We need the deck of a drone's centre frame. Three arms under it squeeze it with up to 2.1 kN each. Datum: craft axis, x aft, mm.

M4: arms at 55°, 180°, 305°, radii 166 and 246, ±14.5 across; spacers (-139.5, ±108), (-104.5, ±108), (104.5, ±96), (139.5, ±96), (186, ±24); cover posts (-199, 0), (-221, 0); battery stops (±107.5, ±50).
M3: flight unit (118, ±30), (178, ±30); radios (162, ±112), (162, ±148); power inlets (-150, ±36.5), (-150, ±73.5), with 13 × 26 bodies between.

Two 3.25 kg packs, 190 × 104, lie at (0, ±59), each under 20 mm straps at x = ±44. Supply screws below, at (-70, ±46) and (-70, ±64), are tightened from above. Grommets for 20 mm holes: (172, ±60), (130, ±58). The cover leaves 177 at 117.5° and 242.5°, 199 at 0°, 261 at the arms. Yearly: 40.

Compression decides the thickness here. I want large openings under the packs, to reach the supply screws and save mass, and these leave narrow strips beside them.

Across the openings about 110 mm of width remains, so 2.1 kN over 110 × 2 mm gives just under 10 MPa. Nothing stands under the deck between the spacers at x = ±104.5, and the 12 mm rib between two windows is no support. Over those 209 mm, bare 2 mm 7075, taken as hinged at its ends, buckles near 5 MPa, so the deck as drawn can't carry full thrust. The packs are no firm hold: they stand on nothing but the deck, and can rise with it. The deck must be 3 mm thick, with grommets to suit. The load is then 6.4 MPa and the sheet buckles near 12 MPa, a factor of 1.9, for about 0.3 kg more. This sum leaves out the packs' weight, which bends the deck too, so the first craft must be run up to full thrust tied down, with both packs strapped tight, and the deck watched for bowing before it flies.

The four windows are 76 × 72 mm with 14 mm corners. Each pack still rests on a rim all round. Slots 23 mm wide beside the packs take the straps, and the two packs share the middle pair.

Round openings of 52 and 36 mm go where nothing is screwed down. Each inlet gets a window 0.6 mm larger than its body.

It is all flat profile, so the laser cuts it in one go. The edge follows the cover's three-sided plan and ends 258 mm out at the arms.

The part in CadQuery (millimetres):

```python
"""Upper plate."""

import math
import cadquery as cq

CLEAR = {2: 2.4, 2.5: 2.9, 3: 3.4, 4: 4.5, 5: 5.5, 6: 6.2, 8: 8.4}  # clearance holes


def polar(radius, angle):
    return radius * math.cos(math.radians(angle)), radius * math.sin(math.radians(angle))


def turned(angle, x, y):
    c, s = polar(1, angle)
    return x * c - y * s, x * s + y * c


def both_sides(*points):
    return [(x, side * y) for x, y in points for side in (-1, 1)]


ARM_ANGLES = (180, 305, 55)  # arms A, B, C
DECK_T = 2
PLATE_END, PLATE_INSET = 258, 8
CLAMP_R = (166, 246)
CLAMP_SCREW_Y = 14.5
GROMMET_HOLE = 20
COAX_PORTS = both_sides((172, 60))
LINK_PORTS = both_sides((130, 58))
DECK_WINDOW, DECK_WINDOWS = (76, 72), both_sides((-44, 57), (44, 57))
DECK_VENT_D, DECK_VENTS, TIP_VENT = 52, [(148, 0), *both_sides((15, 147))], (204, 48)
SMALL_VENT_D, SMALL_VENTS = 36, both_sides((-38, 143), polar(sum(CLAMP_R) / 2, ARM_ANGLES[2]))
CANOPY_CORNER = (246, 76)
BEVEL = (23, 29)
NOSE_POSTS = [(-199, 0), (-221, 0)]
LEG_X = 122
LEG_BOLT = 17.5
LEG_CLAMPS = both_sides((-LEG_X, 108), (LEG_X, 96))
SPACERS = [(x + side * LEG_BOLT, y) for x, y in LEG_CLAMPS for side in (-1, 1)]
REAR_SPACERS = both_sides((186, 24))
BATTERY = (190, 104, 78)
BATTERY_Y = 59
FENCE_X = 100
FENCE_HOLES = both_sides((7.5, 50))
WEBBING_W = 20
WEBBING_X = 44
INLET_AT = (-150, 55)
INLET_SIZE = (13, 26, 20)
INLET_SCREWS = both_sides((0, 18.5))
FLIGHT_X = 148
FLIGHT_POSTS = both_sides((-30, 30), (30, 30))
RADIO_AT = (162, 130)
RADIO_SCREWS = both_sides((0, 18))


def flanks():
    """Direction and distance from the centre of the canopy's flat side after each arm."""
    halves = [(b - a) % 360 / 2 for a, b in zip(ARM_ANGLES, ARM_ANGLES[1:] + ARM_ANGLES[:1])]
    return [(a + half, turned(-half, *CANOPY_CORNER)[0]) for a, half in zip(ARM_ANGLES, halves)]


def body_plan(end, side_inset, rear_inset):
    """Corners of the three-sided plan: bevelled ends at that radius, flanks set in from the canopy's rim."""
    points, shoulder = [], end - BEVEL[0]
    for k, angle in enumerate(ARM_ANGLES):
        for side, (normal, distance) in ((-1, flanks()[k - 1]), (1, flanks()[k])):
            c, s = polar(1, normal - angle)
            wide = (distance - (side_inset if normal % 360 else rear_inset) - shoulder * c) / abs(s)
            rim = wide - BEVEL[1]
            half = [(end, rim), (shoulder, wide)]
            points += [turned(angle, x, side * y) for x, y in half[::side]]
    return points


def on_arms(*points):
    return [turned(angle, *point) for angle in ARM_ANGLES for point in points]


def shifted(points, x, y=0):
    return [(px + x, py + y) for px, py in points]


CLAMP_SCREWS = on_arms(*both_sides(*[(r, CLAMP_SCREW_Y) for r in CLAMP_R]))
FENCE_BOLTS = [turned(angle, FENCE_X + x, y) for angle in (0, 180) for x, y in FENCE_HOLES]
INLET_BOLTS = [p for at in both_sides(INLET_AT) for p in shifted(INLET_SCREWS, *at)]
RADIO_BOLTS = [p for at in both_sides(RADIO_AT) for p in shifted(RADIO_SCREWS, *at)]
DAMPERS = shifted(FLIGHT_POSTS, FLIGHT_X)
TIP_VENTS = [at for at in on_arms(*both_sides(TIP_VENT)) if at[0] < FLIGHT_X]  # none under the radios


def rounded_blocks(places, length, width, radius):
    """Blocks as thick as the deck, with rounded corners, for cutting windows."""
    return (
        cq.Workplane("XY")
        .pushPoints(places)
        .rect(length, width)
        .extrude(DECK_T)
        .edges("|Z")
        .fillet(radius)
    )


plate = (
    cq.Workplane("XY")
    .polyline(body_plan(PLATE_END, PLATE_INSET, PLATE_INSET))
    .close()
    .extrude(DECK_T)
    .edges("|Z")
    .fillet(10)
)

screws = CLAMP_SCREWS + SPACERS + REAR_SPACERS + NOSE_POSTS + FENCE_BOLTS
for d, places in (
    (CLEAR[4], screws),
    (CLEAR[3], DAMPERS + RADIO_BOLTS + INLET_BOLTS),
    (GROMMET_HOLE, COAX_PORTS + LINK_PORTS),
    (DECK_VENT_D, DECK_VENTS + TIP_VENTS),
    (SMALL_VENT_D, SMALL_VENTS),
):
    plate = plate.cut(cq.Workplane("XY").pushPoints(places).circle(d / 2).extrude(DECK_T))

webbing_slots = both_sides(*[(x, BATTERY_Y + BATTERY[1] / 2 + 2) for x in (-WEBBING_X, WEBBING_X)])
plate = (
    plate
    .cut(rounded_blocks(both_sides(INLET_AT), INLET_SIZE[0] + 0.6, INLET_SIZE[1] + 0.6, 2))
    .cut(rounded_blocks(DECK_WINDOWS, *DECK_WINDOW, 14))
    .cut(rounded_blocks([(-WEBBING_X, 0), (WEBBING_X, 0)], WEBBING_W + 3, 2 * BATTERY_Y - BATTERY[1], 1.5))
    .cut(rounded_blocks(webbing_slots, WEBBING_W + 3, 4, 1.5))
)

result = plate
```
